Inside a welding robot's forearm, a 27 mm torch cable with a 34 mm plug shares a fixed plastic sleeve with four soft 5 mm motor leads. The torch cable must be drawn through, plug first, while the leads stay where they are. The sleeve has a 42 mm bore and runs 207 mm forward from its back face, the datum; two M4 screws enter that face opposite each other, 29 mm from the axis, within a 69 mm round flange. Beyond the sleeve the leads rise into a 16 mm conduit 31 mm off the axis, and its clip grips this part from 248 to 262 mm. The forearm turns round it: its flange, bored 45.4 mm, reaches from the sleeve's end to 211 mm, and beyond that it is 115 mm clear inside. Only rubbing and light pull act on it. 300 a year.

Two kinds of line must share 42 mm, so the torch cable's way is pushed to one side. A 35.5 mm bore, 3.25 mm off centre, touches the sleeve's wall and gives the plug 1.5 mm of play. On that side the part is left open, an open trough, since the sleeve itself closes the way.

The thick side opposite has four grooves, 5 mm wide and 19° apart. The leads are laid in from outside and the sleeve shuts them in. Ribs of about 1 mm part them, and about 1.2 mm of wall keeps the plug off them.

Offset bore, long grooves and thin ribs suit laser-sintered PA12 at 300 a year: it needs no tool, and the nylon is tough and slides well.

The body is 41.7 mm across and reaches 265 mm forward of the datum, 3 mm past the clip. Between 211 and 245 mm the ribs are cut away so the leads can rise. Two 4 mm thick ears take the screws, and both mouths are flared.

CAD program (build123d, mm):

```python
"""Torch cable guide. The wrist's leads are laid into its four grooves, and the J4 sleeve shuts them in. The sleeve's back face is z = 0, the leads lie toward +x."""

import math
from collections import namedtuple
from build123d import *

CLEAR = {3: 3.4, 4: 4.5, 5: 5.5, 6: 6.6, 8: 9, 10: 11, 12: 13.5, 16: 18}  # ISO 273 medium, except M16, which is 17.5 there
Wave = namedtuple("Wave", "od flange pcd count screw body depth out_d out_z out_pcd out_screw bore in_d in_z in_pcd in_screw ratio")
J4_WAVE = Wave(170, 14, 158, 12, 6, 140, 40, 118, 30, 88, 6, 46, 64, 48, 55, 4, 50)  # hollow unit, size 40
J4_SEAT_X = 230
BELT_CASE_X = 80
BELT_COVER_T = 10
J4_SLEEVE_BORE = 42
J4_SLEEVE_PCD = 58
GUIDE_BORE, GUIDE_NOSE, GUIDE_EAR_T, GUIDE_OPEN = 35.5, 58, 4, 11  # an open trough parts the torch cable from the wrist's leads, and lets its 34 mm plug pass
GUIDE_D, GUIDE_OFF = J4_SLEEVE_BORE - 0.3, (J4_SLEEVE_BORE - GUIDE_BORE) / 2
LEAD_D = 5
LEAD_STEP = 19
LEAD_R, LEAD_ANGLES = (J4_SLEEVE_BORE - LEAD_D) / 2, [LEAD_STEP * (k - 1.5) for k in range(4)]
HOLDER_W = 14
J4_OUT_X = J4_SEAT_X + J4_WAVE.out_z
OUT_FLANGE_T = 12
TUBE_BACK = J4_OUT_X + OUT_FLANGE_T
X, Y, Z, ORIGIN = Vector(1, 0, 0), Vector(0, 1, 0), Vector(0, 0, 1), Vector(0, 0, 0)


def plane(at, up):
    return Plane(Vector(at), x_dir=Y if abs(up.X) > 0.7 else X, z_dir=up)


def corners(points, eased=False):
    """A closed wire through (u, v) or (u, v, corner radius), on Plane.XY; eased corners are for the sections of a loft."""
    edges, runs = [], []
    for k, p in enumerate(points):
        a, b, c = (Vector(*q[:2]) for q in (points[k - 1], p, points[(k + 1) % len(points)]))
        u, v, r = (a - b).normalized(), (c - b).normalized(), p[2] if len(p) > 2 else 0
        half = math.radians(u.get_angle(v)) / 2
        cut = r / math.tan(half)
        runs.append((b + u * cut, b + (u + v).normalized() * (r / math.sin(half) - r) if r else None, b + v * cut))
    for k, (start, middle, end) in enumerate(runs):
        if middle and eased:
            edges.append(Edge.make_bezier(start, *(p + (Vector(*points[k][:2]) - p) * 0.6 for p in (start, end)), end))
        elif middle:
            edges.append(Edge.make_three_point_arc(start, middle, end))
        edges.append(Edge.make_line(end, runs[(k + 1) % len(runs)][0]))
    return Wire(edges)


def spun(profile, at=ORIGIN, up=Z):
    """A body of revolution from (radius, height) or (radius, height, corner radius)."""
    return Solid.revolve(Face(Plane.XZ * corners(profile)), 360, Axis.Z).transform_shape(plane(at, up).reverse_transform)


def take(*solids):
    add(list(solids), mode=Mode.SUBTRACT)


GUIDE_START, GUIDE_END = BELT_CASE_X - BELT_COVER_T - 5, TUBE_BACK + GUIDE_NOSE

length = GUIDE_END - GUIDE_START
with BuildPart() as guide:
    with BuildSketch(Plane.XY.offset(-GUIDE_EAR_T)):
        Circle(GUIDE_D / 2)
    extrude(amount=GUIDE_EAR_T + length)
    with BuildSketch(Plane.XY.offset(-GUIDE_EAR_T)):
        SlotCenterToCenter(J4_SLEEVE_PCD, 11, rotation=90)
        with PolarLocations(J4_SLEEVE_PCD / 2, 2, 90):
            Circle(CLEAR[4] / 2, mode=Mode.SUBTRACT)
    extrude(amount=GUIDE_EAR_T)
    r, flare = GUIDE_BORE / 2, 0.3
    take(spun([(0, -GUIDE_EAR_T), (r + flare, -GUIDE_EAR_T), (r, 2 - GUIDE_EAR_T), (r, length - 2), (r + flare, length), (0, length)], (-GUIDE_OFF, 0, 0)))
    with BuildSketch(Plane.XY.offset(-GUIDE_EAR_T)):
        with Locations((-GUIDE_OPEN, 0)):
            Rectangle(GUIDE_D, GUIDE_D, align=(Align.MAX, Align.CENTER))
        with PolarLocations(LEAD_R + 2, len(LEAD_ANGLES), LEAD_ANGLES[0], LEAD_STEP * len(LEAD_ANGLES)):
            SlotCenterToCenter(4, LEAD_D)
    extrude(amount=GUIDE_EAR_T + length, mode=Mode.SUBTRACT)
    with BuildSketch(Plane.XZ.rotated((0, 0, LEAD_ANGLES[0]))):  # beyond the sleeve the ribs end, and the leads rise to their conduit
        with Locations((LEAD_R - LEAD_D / 2 + 0.2, TUBE_BACK + 4 - GUIDE_START)):
            Rectangle(2 * LEAD_D, GUIDE_NOSE - HOLDER_W - 10, align=Align.MIN)
    revolve(axis=Axis.Z, revolution_arc=LEAD_ANGLES[-1] - LEAD_ANGLES[0], mode=Mode.SUBTRACT)

result = guide.part
```
